Needed: the link between a gearbox shaft and the bolted-on rim of a 160 mm drive wheel. All distances run outward from the shaft's shoulder.

- Shaft: 20 mm, 32 mm long, with a 6 mm key 28 mm long and an M8 thread in its end for a clamping screw and washer.
- Rim: a 10 mm aluminium web from 10 to 20 mm, bored 48 mm, with six clearance holes for M6 on a 62 mm circle. The screws enter from outside.
- Behind the web the rim leaves 104 mm clear. Gearbox screw heads reach to 4 mm behind the shoulder.
- Loads: 68 N m peak torque, and 3.3 kN radial at 17.5 mm when the wheel crosses a hump.
- Indoor use. The wheel must come off without disturbing the gearbox.
- 400 a year.

Torque arrives through a key and leaves through six screws, so the bore needs length and the rim needs a flat seat. A flanged sleeve gives both, turned from C45 with the seat and spigot true to the bore.

The flange is 80 mm across and 10 mm thick, which puts its face at the web and gives the M6 threads 10 mm of steel. It stays in front of the shoulder, clear of the screw heads. The spigot is 47.96 mm, a close fit in the web, so it centres the wheel and the screws only clamp.

The bore is 33 mm long, 1 mm more than the shaft, so the end washer presses on the hub and not on the shaft. At 68 N m the key pushes with 6.8 kN on about 55 mm², 124 MPa, which C45 bears. The keyway is broached right through.

The part in build123d (millimetres):

```python
"""Wheel hub; z runs outward along the axle, and the shaft's shoulder is at z = 25."""

import math
from build123d import *

LENGTH = 1000
WEB = (35, 45)
HUB_D, HUB_FLANGE_D, HUB_SPAN, HUB_BORE, HUB_KEY, HUB_PCD = 48, 80, (25, 58), 20, (6, 12.8), 62


def circle_of(pcd, count, start=45):
    return [(pcd / 2 * math.cos(a), pcd / 2 * math.sin(a)) for a in (math.radians(start + 360 * k / count) for k in range(count))]


def broken(points):
    """The corners of a turned profile; a third number is the size of a chamfer."""
    out = []
    for before, p, after in zip(points[-1:] + points, points, points[1:] + points[:1]):
        out += [tuple(a + (b - a) * p[2] / math.dist(p[:2], q[:2]) for a, b in zip(p[:2], q[:2])) for q in (before, after)] if len(p) > 2 else [p]
    return out


def outline(points, plane=Plane.XY):
    """A sketch through corners; a third number is a corner's radius."""
    with BuildSketch(plane) as sketch:
        with BuildLine():
            Polyline(*[p[:2] for p in points], close=True)
        make_face()
        for x, y, radius in (p for p in points if len(p) > 2):
            fillet(sketch.vertices().sort_by_distance((x, y, 0))[0], radius)
    return sketch.sketch


def profile(points):
    return outline(broken(points), Plane.XZ)


def holes(diameter, places, depth=LENGTH):
    """Round holes along z, to depth on both sides of each place."""
    with Locations(*places):
        Cylinder(diameter / 2, 2 * depth, mode=Mode.SUBTRACT)


def block(x, y, z0, z1, centre=(0, 0), mode=Mode.ADD):
    with Locations((*centre, (z0 + z1) / 2)):
        Box(x, y, abs(z1 - z0), mode=mode)


HUB_SEAT_D = HUB_D - 0.04
WHEEL_HUB = [(HUB_BORE / 2, HUB_SPAN[0], 0.5), (HUB_FLANGE_D / 2, HUB_SPAN[0], 0.5), (HUB_FLANGE_D / 2, WEB[0], 0.5), (HUB_SEAT_D / 2, WEB[0]), (HUB_SEAT_D / 2, HUB_SPAN[1], 1), (HUB_BORE / 2, HUB_SPAN[1], 0.5)]

with BuildPart() as hub:
    revolve(profile(WHEEL_HUB), Axis.Z)
    block(HUB_KEY[1], HUB_KEY[0], *HUB_SPAN, (HUB_KEY[1] / 2, 0), Mode.SUBTRACT)
    holes(6, circle_of(HUB_PCD, 6, 30))

result = hub.part
```
